Two bars in the base of each air-shower cabinet spread the pull of its floor anchors. Design one bar.

- It lies on the base, a tray of 1.2 mm sheet on screed. Between the tray's bends the flat is 441 mm wide, and the cabinet's walls rise just beyond.
- Two anchors pass through 11 mm holes in the tray, 120 mm either side of the bar's middle.
- Room along the cabinet's depth: 55 mm either side of the anchors' line.
- Worst load: a cabinet stands alone, before the roof ties it to the other. It is 450 mm wide, 1990 high and about 150 kg. A hand pushes sideways at the top with 200 N.
- The anchors are tightened from above.
- Indoors, at 15 to 35 °C.
- Make 480 a year, with no press tools.

Tipping sets the load. The push gives 200 N x 1.99 m = 398 N m, and the cabinet's weight holds 1472 N x 0.225 m = 331. The remaining 67 N m pulls on the far anchors, 0.345 m from the tipping edge: 194 N, or 97 N on each of the two bars.

The rising wall is about 103 mm from that anchor, so the bar bends with 10 N m. A strip of the tray as wide as the bar has a section modulus of 12 mm³ and would see over 800 MPa. It would fold up round the anchor.

I use flat S235, 50 x 8, laser cut. Beside the 11 mm hole its modulus is 39 x 8² / 6 = 416 mm³, which gives 24 MPa and leaves plenty for tightening the anchors.

At 440 long, it reaches almost from wall to wall and still lies on the flat between the bends. It is welded in and powder-coated with the cabinet.

The part in OpenSCAD (millimetres):

```openscad
// Sole bar. Spans the base from wall to wall; it takes two floor anchors

$fn = 96;

thickness = 8;
corner_radius = 2;

sole_bar = [440, 50];
anchor_pitch = 240;
anchor_hole = 11;

eps = 0.01;


// Flat plate with rounded corners, before its holes are cut
module backing_plate(size) {
    linear_extrude(thickness)
        offset(r = corner_radius)
            square([size[0] - 2 * corner_radius, size[1] - 2 * corner_radius], center = true);
}


difference() {
    backing_plate(sole_bar);
    for (x = [-anchor_pitch / 2, anchor_pitch / 2])
        translate([x, 0, -eps])
            cylinder(d = anchor_hole, h = thickness + 2 * eps);
}
```
